Two battery blocks stand side by side on the floor plate of a mobile robot, and this part locates them. Ten a year, one per robot. Datum: the middle of the battery pair, at the floor plate's top face.

- Each block is 229 mm long (fore and aft), 138 wide and 8.4 kg. The pair is 277 wide.
- They are slid in and out by hand at the front, over a sill 20 mm high whose inner face is 201 mm ahead of the datum.
- Upright 6 mm rods stand 147 mm to the left and right. They carry a separate hold-down bar.
- The stainless floor has twelve air slots, 60 × 5 mm, lengthwise, centred 160 mm ahead, at 30, 50, 70, 90, 110 and 130 mm to each side. They must stay open.

In a knock, allow the pair's full weight, 165 N, sideways.

A 20 mm sill would mean lifting 8.4 kg at arm's length, so the tray's front becomes a ramp. It rises over 82 mm until its upper face is level with the sill, a slope of about 13°, and ends 1 mm short of it.

The tray is 1.5 mm stainless 304, laser cut and bent, and it welds to the stainless floor. Flanges 20 mm high at the sides and rear locate the blocks. The outside width is 284 mm, which leaves 2 mm beside the batteries and 2 mm to the rods. With 165 N at the top of a side flange, 227 mm long, the bend sees 165 × 18.5 / 85 = 36 MPa.

The flanges stop short of the corners, so each bends freely without corner welds. The ramp covers the floor's air outlets, so it has twelve 60 × 5 mm slots of its own above them.

The model, in build123d:

```python
"""Battery tray. A battery slides out up the ramp and over the sill; held down by the bar, it can't climb the ramp."""

from build123d import *

TUBE = 20
OUTLET_SLOT = (60, 5)
OUTLET_PITCH = 20
OUTLET_START = 30
OUTLET_Y = [side * (OUTLET_START + k * OUTLET_PITCH) for side in (-1, 1) for k in range(6)]
TRAY_L, TRAY_W, TRAY_H, TRAY_T = 236, 284, 20, 1.5
RAMP_L, RAMP_H = 82, TUBE - TRAY_T  # the tray's front rises to the sill
CUT = Mode.SUBTRACT


def bent(points, t, r=None):
    """Section of bent sheet: one face runs through points, the metal lies to the left. The inside radius is r, or one thickness."""
    r = r or t
    ways = [(Vector(b) - Vector(a)).normalized() for a, b in zip(points, points[1:])]
    lefts = [Vector(-w.Y, w.X) for w in ways]
    others = [Vector(p) + (a + b) * (t / (1 + a.dot(b))) for p, a, b in zip(points, [lefts[0], *lefts], [*lefts, lefts[-1]])]
    with BuildSketch() as section:
        Polygon(*points, *[(q.X, q.Y) for q in others[::-1]], align=None)
        for p, q, a, b in zip(points[1:], others[1:], ways, ways[1:]):
            outside, inside = (p, q) if a.cross(b).Z > 0 else (q, p)
            fillet(section.vertices().sort_by_distance(outside)[0], r + t)
            fillet(section.vertices().sort_by_distance(inside)[0], r)
    return section.sketch


def channel(width, height, t):
    return bent([(-width / 2, height), (-width / 2, 0), (width / 2, 0), (width / 2, height)], t)


with BuildPart() as tray:
    foot, top = Vector(-TRAY_L / 2, 0), Vector(-TRAY_L / 2 - RAMP_L, RAMP_H)
    section = bent([tuple(top)[:2], tuple(foot)[:2], (TRAY_L / 2, 0), (TRAY_L / 2, TRAY_H)], TRAY_T)
    extrude(Plane.XZ * section, amount=TRAY_W / 2 - 3 * TRAY_T, both=True)
    extrude(Plane.YZ * channel(TRAY_W, TRAY_H, TRAY_T), amount=TRAY_L / 2 - 3 * TRAY_T, both=True)
    with BuildSketch(Plane(((foot.X + top.X) / 2, 0, RAMP_H / 2), (RAMP_L, 0, -RAMP_H), (RAMP_H, 0, RAMP_L))):  # over the floor's air slots
        with Locations(*[(0, y) for y in OUTLET_Y]):
            SlotOverall(*OUTLET_SLOT)
    extrude(amount=2 * TRAY_T, both=True, mode=CUT)

result = tray.part
```
